Along the palm side of a worn forearm cuff runs a 12 mm slit that a strap draws together, and the two edges must not slide past each other when an actuator pulls one of them lengthwise with up to 150 N. Design the piece that is fixed to one edge and engages a notch in the other, which is 36.4 mm wide and about 33 mm deep along the curve, measured from the slit. Both edges are 3 mm polypropylene, curved to an oval of 105 × 92 mm outside, with an arm's padding directly beneath; 50 are needed a year.

A weld puts no screw heads over the padding, so the piece is polypropylene, like the edge it is welded to. At 3 mm it is as thick as the wall and bent to the same oval, which keeps it flush outside and off the padding inside. It is laser cut flat and bent hot; a form of its own isn't worth making for so small a strip.

It is 36 mm wide, which leaves 0.2 mm a side in the notch: free to slide as the strap tightens, but stopped almost at once lengthwise. It reaches about 21 mm from its welded edge, so it bridges the open slit and is already in the notch before the strap is pulled. The first 13 mm or so keep full width, and more of that enters as the slit closes. The rest narrows by 2 mm on each side, so that the tip finds its way in.

The part in CadQuery (millimetres):

```python
"""Slit key, in its place on the cuff: X runs along the arm from the wrist's centre, and the key begins at X = 120.
Its welded edge lies at Z = 0 on the -Y side, and it reaches toward -Z."""

import math
import cadquery as cq

FOREARM_ROWS = [(0, -44, 37, -38, 33, 2.0), (36, -44, 37, -38, 33, 2.0), (60, -49, 38, -39, 36, 2.0), (84, -55, 39, -42, 40, 2.0),
                (120, -64, 41, -45, 47, 2.1), (186, -64, 41, -45, 47, 2.1), (226, -65, 39, -44, 46, 2.1)]
WALL = 3
DRAFT = 3
KEY_FROM = 120
KEY_W = 36
KEY_ARC = 24
KEY_LEAD = 2


def row_at(rows, x):
    """The row at x, on curves that pass through the given rows and never overshoot them."""
    k = min(max(sum(r[0] <= x for r in rows) - 1, 0), len(rows) - 2)
    rate = lambda i, j: (rows[i + 1][j] - rows[i][j]) / (rows[i + 1][0] - rows[i][0])

    def slope(i, j):
        p, q = rate(max(i - 1, 0), j), rate(min(i, len(rows) - 2), j)
        return 2 * p * q / (p + q) if p * q > 0 else 0

    h = rows[k + 1][0] - rows[k][0]
    t = (x - rows[k][0]) / h
    return [(1 + 2 * t) * (1 - t) ** 2 * rows[k][j] + t * (1 - t) ** 2 * h * slope(k, j)
            + t * t * (3 - 2 * t) * rows[k + 1][j] + t * t * (t - 1) * h * slope(k + 1, j) for j in range(1, len(rows[0]))]


def steps(start, end, count):
    return [start + (end - start) * k / count for k in range(count + 1)]


def skin(rows, x, angle):
    """A point of the cuff's outer face, which leans in by the draft both ways from Z = 0."""
    y0, y1, z0, z1, full = row_at(rows, x)
    c, s, half = math.cos(math.radians(angle)), math.sin(math.radians(angle)), (y1 - y0) / 2
    r = (abs(c / half) ** full + abs(s / (z1 if s > 0 else z0)) ** full) ** (-1 / full)
    return cq.Vector(x, (y0 + y1) / 2 + r * c * (1 - math.tan(math.radians(DRAFT)) * abs(r * s) / half), r * s)


def normal(rows, x, angle):
    around = skin(rows, x, angle + 0.5) - skin(rows, x, angle - 0.5)
    return around.cross(skin(rows, x + 0.5, angle) - skin(rows, x - 0.5, angle)).normalized()


def lifted(rows, x, angle, lift):
    """The point of the same section on the face that lies lift above the skin."""
    n = normal(rows, x, angle)
    return skin(rows, x, angle) + cq.Vector(0, n.y, n.z) * (lift / (n.y ** 2 + n.z ** 2))


def path(angle):
    """A path round the middle of the cuff's wall."""
    point = lifted(FOREARM_ROWS, 150, angle, -WALL / 2)
    return cq.Vector(0, point.y, point.z)


X_WAY = cq.Vector(1, 0, 0)
# rows of angle, lower edge and upper edge
EDGES = [(180.1, KEY_FROM, KEY_FROM + KEY_W), (170 + KEY_ARC, KEY_FROM, KEY_FROM + KEY_W),
         (180 + KEY_ARC, KEY_FROM + KEY_LEAD, KEY_FROM + KEY_W - KEY_LEAD)]
count = 16

t = WALL / 2


def section(u):
    """The key's rectangular section at the angle u, with its thickness square to the path."""
    a, b = row_at(EDGES, u)
    ahead = (path(u + 0.5) - path(u - 0.5)).normalized()
    out = ahead.cross(X_WAY)
    corners = [(a, -t), (b, -t), (b, t), (a, t)]
    return cq.Wire.makePolygon([path(u) + X_WAY * x + out * y for x, y in corners], close=True)


key = cq.Solid.makeLoft([section(u) for u in steps(EDGES[0][0], EDGES[-1][0], count)])

result = cq.Workplane(obj=key)
```
